- A finger presses this button to free the racking screw of a circuit breaker.
- Datum: the floor of a pocket in the plastic front column. The column's face is 4 mm in front of it.
- The button works in a 9.8 mm hole through that floor, which is 2.5 mm thick. The hole must stay filled over the whole stroke of 5 mm.
- Behind it is a steel rod, 6.03 mm thick, whose end lies 4 mm behind the datum at rest. The rod guides the button and has its own stops.
- A return spring, 8.5 mm outside and 7.1 inside, surrounds the rod. It needs 20 mm between the button and a bulkhead 32 mm behind the datum.
- Force about 10 N. It must not stand out past the column's face.
- Indoors; 3,000 a year.

The rod is too thin to press comfortably or to hold a spring, so it gets a cap. This is turned from free-cutting steel bar and zinc plated: at 3,000 a year a plain round piece needs no tool of its own.

- **Diameter, 9.5 mm.** It clears the hole by 0.15 mm all round, and its rear face is wide enough to seat the spring.
- **Length, 15 mm.** At rest the face stands 3 mm out of the pocket's floor, 1 mm short of the column's face. Pressed by 5 mm, it still lies 0.5 mm inside the wall. The front chamfer is 0.6 mm long, so the gap at the wall's back then grows from 0.15 to 0.25 mm all round, and the hole stays filled. The rear end leaves the spring its 20 mm.
- **Bore.** Reamed to 6 mm, it is a press fit on the rod and needs no pin. The rod enters 8 mm; the bore is 9 mm deep, so the rod does not meet its end.
- **Edges.** Both have a 0.6 mm chamfer, the front one for the finger.

The part in FreeCAD (millimetres):

```python
"""Release button. z runs rearward; the pocket's floor, the datum, is at z = -26."""

import FreeCAD as App
import Part
from FreeCAD import Vector

RELEASE_NECK, RELEASE_D, RELEASE_SEAT = -14, 6, 8
COLUMN_Y = -30

# A shaft along z, both ends chamfered
start = COLUMN_Y + 1
shaft = Part.makeCylinder(9.5 / 2, RELEASE_NECK - start, Vector(0, 0, start))
rims = [e for e in shaft.Edges if isinstance(e.Curve, Part.Circle)]
shaft = shaft.makeChamfer(0.6, rims)

depth = RELEASE_SEAT + 1
bore = Part.makeCylinder(RELEASE_D / 2, depth, Vector(0, 0, RELEASE_NECK - depth))

result = shaft.cut(bore)
Part.show(result)
```
